A small steam engine's crankshaft is built up from separate pieces, and this is the arm that joins a main journal to the crankpin. The journal has a 5 mm spigot on the shaft axis. The crankpin has a 4 mm spigot, parallel to it at 9 mm. Both can be ground to suit the fit you choose. The connecting rod runs against the arm's inner face, and the nearest bearing is 7.5 mm from that face. The crank may sweep a radius of up to 20 mm. Steam gives a peak torque of 0.45 N m, reversing at will, at up to 1,200 rpm, and condensate drips on the crank. Every engine has two arms, which makes 100 a year.

Torque in both directions would work a plain press fit loose in time, so I press and pin. The seats are reamed to 5 and 4 mm and the pins ground 0.03 mm larger. A 1.5 mm hole crosses each seat at mid-thickness for a spring pin. At the journal the torque puts 0.45 N m / 2.5 mm = 180 N on the pin, shared by two sections.

The web is 3.5 mm thick, which leaves 1 mm either side of the cross holes. Its outline is a 14 mm radius disc with a notch on each side. What remains is an arm to the crankpin and, opposite, a weight spanning 140 degrees that balances part of the crankpin and big end. The notches also let a drill reach the cross hole at the shaft.

I mill it from flat 303 stainless, because of the condensate. Both seats are reamed in one set-up, so the two webs match. The notches' inner corners have 1.6 mm radii for a 3 mm cutter.

CAD program (CadQuery, mm):

```python
"""Crank web."""

from math import cos, radians, sin
import cadquery as cq

CORNER_R = 1.6  # inside corners that a 3 mm cutter leaves
THROW = 9
WEB_R = 14
WEB_T = 3.5
WEIGHT_ANGLE, ARM_ANGLE, WEB_NOTCH = 70, 28, (-1.5, 4.5)
JOURNAL_SPIGOT = 5
CRANKPIN_SPIGOT = 4
CROSS_PIN_D = 1.5


def polar(r, angle):
    return r * cos(radians(angle)), r * sin(radians(angle))


flanks = [
    tuple(n + (p - n) * 3 for n, p in zip(WEB_NOTCH, polar(WEB_R, a)))
    for a in (ARM_ANGLE, 180 - WEIGHT_ANGLE)
]
profile = cq.Sketch().polygon([WEB_NOTCH, *flanks, WEB_NOTCH]).vertices("<Y").fillet(CORNER_R)
cut = cq.Workplane("XY").placeSketch(profile).extrude(WEB_T)

cross_pins = (
    cq.Workplane("XZ", origin=(0, WEB_R, WEB_T / 2))
    .pushPoints([(0, 0), (THROW, 0)])
    .circle(CROSS_PIN_D / 2)
    .extrude(2 * WEB_R)
)

web = (
    cq.Workplane("XY")
    .circle(WEB_R)
    .circle(JOURNAL_SPIGOT / 2)
    .moveTo(THROW, 0)
    .circle(CRANKPIN_SPIGOT / 2)
    .extrude(WEB_T)
    .cut(cut)
    .cut(cut.mirror("XZ"))
    .cut(cross_pins)
)

result = web
```
